Inside a dry housing, four servos turn the bow fins of an underwater vehicle. We want them built up on one part at the bench and put in together. That part is yours.

It seats on a ledge with a 100 mm opening. The ledge has clearance holes for M4 at 0, 90, 180 and 270 degrees, 55.5 mm from the axis, with the screws coming from behind. Two 4 mm dowels stand on the same radius, 75 degrees to each side of the top. On the way in, everything passes a 158 mm bore.

The servo mounts stand at 45, 135, 225 and 315 degrees. Each has an end face 32 x 9 mm, centred 33.5 mm from the axis, with a 4 mm dowel in the middle and M4 threads 9 mm to each side. A stalled servo gives 2 N m on a 20 mm arm, whose link pulls parallel to the housing's axis, 58.4 mm from it. Turned 30 degrees, the fin's crank meets a stop pin in the same mount, at a lever of 15 mm. It presses the pin 50 mm from the housing's axis, 90 mm ahead of the mount's end face and 9 mm to the side away from the arm.

Leads must pass through, and a leak probe with an M3 screw belongs as low as possible. 20 a year.

All faces that matter lie in two parallel planes, so a flat disc does the job. It is laser-cut from 4.76 mm 6061 plate, and then only the dowel holes are reamed and the threads tapped.

At 124 mm the disc covers the screw circle. It has four M4 threads there, because the screws come from behind the ledge. One housing dowel enters a round hole and the other a 6 x 4.1 mm slot. The first fixes the place and the second only the angle, so small errors in their distance do no harm.

Each mount gets a reamed hole for its dowel and two screw holes 18 mm apart. A servo stalled at mid travel pulls its mount with 2/0.02 = 100 N, 20 mm to one side and 25 mm outside the screws. The mount tips on its inner edge, 4.5 mm from them, so together they bear 100 × 29.5/4.5 = 656 N. The nearer one takes about 656/2 + 2/0.018 = 439 N. With the arm turned 30 degrees the link pulls with 115 N, and the crank presses its stop pin with 2/0.015 = 133 N: 115 N away from the disc and 67 N sideways. Then the two screws together bear 115 × (29.5 + 21)/4.5 = 1291 N, and the mount is turned sideways by 67 × 0.09 + 115 × 0.009 − 2 = 5.1 N m. The screw on the pin's side, away from the arm, takes about 1291/2 + 5.1/0.018 = 929 N, which is still little for M4.

A 40 mm eye and four 18 mm holes between the mounts pass the leads in grommets. A tab, 16 mm wide, reaches down to 77 mm from the axis and holds the probe. It still clears the 158 mm bore.

The part in build123d (millimetres):

```python
"""Bow carrier."""

import math
from build123d import *

BOW_CLOCKS = (45, 135, 225, 315)
SQUARE = (0, 90, 180, 270)
CLEAR = {3: 3.4, 4: 4.5, 5: 5.5}
DOWEL_FREE = 4.03
SERVO_SEAT = 38
MOUNT_T = 9
MOUNT_SCREW_X = 9
MOUNT_SCREW_R = SERVO_SEAT - MOUNT_T / 2
CARRIER_D, CARRIER_T, CARRIER_EYE, CARRIER_SCREW_R, CABLE_HOLE, CABLE_HOLE_R = 124, 4.76, 40, 55.5, 18, 39
CARRIER_DOWEL_CLOCKS, DOWEL_SLOT = (75, -75), (6, 4.1)  # a hole and a slot
CARRIER_TAB, SUMP_R = (16, 77), 73  # the tab holds a leak probe low in the housing: width, reach
BOW_GAPS = SQUARE


def polar(clock, r):
    return r * math.sin(math.radians(clock)), r * math.cos(math.radians(clock))


CARRIER_DOWELS = [polar(clock, CARRIER_SCREW_R) for clock in CARRIER_DOWEL_CLOCKS]


def mount_screws(fins):
    return [tuple(Vector(side * MOUNT_SCREW_X, MOUNT_SCREW_R).rotate(Axis.Z, -clock))[:2] for clock in fins for side in (1, -1)]


def carrier_outline(fins, gaps):
    with BuildSketch() as outline:
        Circle(CARRIER_D / 2)
        RectangleRounded(*CARRIER_TAB, 2, align=(Align.CENTER, Align.MAX))
        with Locations(CARRIER_DOWELS[1]):
            SlotOverall(*DOWEL_SLOT, mode=Mode.SUBTRACT)
        Circle(CARRIER_EYE / 2, mode=Mode.SUBTRACT)
        with Locations(*[polar(clock, CABLE_HOLE_R) for clock in gaps]):
            Circle(CABLE_HOLE / 2, mode=Mode.SUBTRACT)
        with Locations(*mount_screws(fins)):
            Circle(CLEAR[4] / 2, mode=Mode.SUBTRACT)
    return outline.sketch


fins = BOW_CLOCKS
gaps = BOW_GAPS

with BuildPart() as disc:
    extrude(carrier_outline(fins, gaps), CARRIER_T)
    with Locations(*[polar(clock, CARRIER_SCREW_R) for clock in gaps]):
        Hole(2)
    with Locations(CARRIER_DOWELS[0], *[polar(clock, MOUNT_SCREW_R) for clock in fins]):
        Hole(DOWEL_FREE / 2)
    with Locations((0, -SUMP_R)):
        Hole(1.5)

result = disc.part
```
